Protect the encoder at the back of a servo motor and let its cable out.

Datum: the outer rear face, on the shaft axis, heights forward.
- The motor's joint face is at 33 mm. A 49.96 mm spigot with an O-ring reaches 4.5 mm back from it. M2.5 threads lie at (24, 14.4) mm and each quarter turn.
- The encoder needs 47 mm of diameter down to 8 mm. Below it lies a loop of thin cores, down to 3.5 mm.
- A cable hood, 24 mm wide, sits on the −X side from 1.5 to 20 mm on a flat face 26.4 mm from the axis. It has M2 screws at y ±9.7 mm, height 10.75 mm, outside its gasket and precoated with sealing thread lock. The connector and gasket collar need a 10.5 mm hole at 9.3 mm.
- Stay in a 54 mm square. Screw heads of 7 mm pass at (±21.2, ±21.2) mm.
- IP65, 12,000 a year, surroundings to 40 °C.

A deep cup with thin walls, wanted in thousands, suits die casting. A380 also carries the encoder's heat out better than a plastic cover would.

The floor is 2.5 mm thick, which keeps the cores' loop clear. Inside, the cup tapers by 1.5° for the die and is still 47 mm across at the floor. Only the last 4.7 mm is bored to 50 mm, for the spigot and its O-ring.

The outside leans by 0.7° and would tilt the hood by 0.23 mm over its length, but the hood needs a face parallel to the axis. A pad 25 mm wide is therefore milled at 26.4 mm from the axis, up to a height of 23 mm. The cable hole and two M2 threads go through it. The threads open into the encoder's space outside the gasket, so the thread lock on the screws must seal them for IP65.

The section is a cross whose corners are hollowed at 3.8 mm radius for the passing screws. Its lobes carry the four long M2.5 screws, with the heads sunk in notches 3.3 mm deep at the rear.

The part in build123d (millimetres):

```python
"""Rear cover. Origin in the rear face."""

from math import copysign, cos, radians, tan
from build123d import *

frame_w = 54
cover_h = 33
lobe_side, recess_r = 17.4, 3.8  # the corners are hollowed for the mounting screws
lobe_facet, lobe_r = 2.2, 1  # a facet runs down each edge
tie_y = 14.4
cover_tie_x = 24
tie_hole = 2.8
notch_w, notch_h = 5.4, 3.3
seam = 0.3
skin_draft, core_draft, pocket_draft, cast_fillet = 0.7, 1.5, 3, 0.8
bore_d = 50
cover_floor, cover_edge = 2.5, 0.5
cover_id, cover_seat_h = 48.4, 4.7
cover_pad_x, cover_pad_w, cover_pad_h, cover_pad_corner = 26.4, 25, 23, 6
hood_screw = 2
hood_screw_x = 9.7
signal_hood = dict(top=20, length=18.5, slope=5.5, heel=4.9, screws=(9.25,))
z_signal_way, signal_way_d = 9.3, 10.5  # the board plug passes it with the gasket in place
STANDING = (Align.CENTER, Align.CENTER, Align.MIN)


def pinwheel(x, y):
    return [(x, y), (-y, x), (-x, -y), (y, -x)]


def lean(height, draft):
    return height * tan(radians(draft))


cover_ties = pinwheel(cover_tie_x, tie_y)


def half_section(points, rounded=()):
    """Half of a turned section, from (radius, height) corners; those in rounded get a casting's fillet."""
    with BuildSketch(Plane.XZ) as section:
        Polygon(*points, align=None)
        if rounded:
            fillet([section.vertices().sort_by_distance((*corner, 0))[0] for corner in rounded], cast_fillet)
    return section.sketch


def from_above(points, z):
    return Locations(*[(x, y, z) for x, y in points])


def body_outline(z, grow=0):
    """The section of frame, housing and cover."""
    across, arm, clear = frame_w + 2 * grow, 2 * (lobe_side + grow), lobe_side + recess_r
    with BuildSketch(Plane.XY.offset(z)) as outline:
        Rectangle(across, arm)
        Rectangle(arm, across)
        chamfer([v for v in outline.vertices() if max(abs(v.X), abs(v.Y)) > clear], lobe_facet + 2 * lean(grow, 22.5) * cos(radians(45)))
        fillet([v for v in outline.vertices() if max(abs(v.X), abs(v.Y)) > clear], lobe_r + grow)
        fillet([v for v in outline.vertices() if max(abs(v.X), abs(v.Y)) < clear], recess_r - grow)
    return outline.sketch


def lobe_notches(ties):
    """Room for a screw head at the rear end of four lobes."""
    size, r, past = 12, notch_w / 2, 1
    with BuildPart() as notch:
        with BuildSketch(Plane.XY.offset(-past)):
            RectangleRounded(size, size, r)
        extrude(amount=past + notch_h, taper=pocket_draft)
    away = size / 2 - r - lean(past + notch_h, pocket_draft)
    return [Pos(x + copysign(away, x), y + copysign(away, y)) * notch.part for x, y in ties]


def hood_screws(hood):
    """(y, z) of a hood's screws on the body."""
    return [(y, hood["top"] - at) for at in hood["screws"] for y in (-hood_screw_x, hood_screw_x)]


def cover_casting(stock=0):
    """The cover as it leaves the die, with stock on its joint face."""
    top, seat = cover_h + stock, cover_h - cover_seat_h
    with BuildPart() as cup:
        extrude(body_outline(top, lean(stock, skin_draft)), -top, taper=skin_draft)
        chamfer(cup.edges().group_by(Axis.Z)[0], cover_edge)
        with Locations((0, 0, cover_floor)):
            Cone(cover_id / 2 - lean(seat - cover_floor, core_draft), cover_id / 2 + lean(top - seat, core_draft), top - cover_floor,
                 align=STANDING, mode=Mode.SUBTRACT)
        fillet(cup.edges().filter_by(GeomType.CIRCLE).filter_by_position(Axis.Z, cover_floor, cover_floor), 2 * cast_fillet)
        add(lobe_notches(cover_ties), mode=Mode.SUBTRACT)
    return cup.part


cover_seat = [(bore_d / 2 + seam, cover_h), (bore_d / 2, cover_h - 2 * seam), (bore_d / 2, cover_h - cover_seat_h)]

with BuildPart() as cover:
    add(cover_casting())
    revolve(half_section([(0, cover_h), *cover_seat, (0, cover_h - cover_seat_h)]), Axis.Z, mode=Mode.SUBTRACT)
    with BuildSketch(Plane.YZ.offset(-cover_pad_x)):
        RectangleRounded(cover_pad_w, 2 * cover_pad_h, cover_pad_corner)
    extrude(amount=-2, mode=Mode.SUBTRACT)
    with from_above(cover_ties, 0):
        Hole(tie_hole / 2)
    with BuildSketch(Plane.YZ.offset(-cover_pad_x)):
        with Locations((0, z_signal_way)):
            Circle(signal_way_d / 2)
        with Locations(*hood_screws(signal_hood)):
            Circle(hood_screw / 2)
    extrude(amount=frame_w / 4, mode=Mode.SUBTRACT)

result = cover.part
```
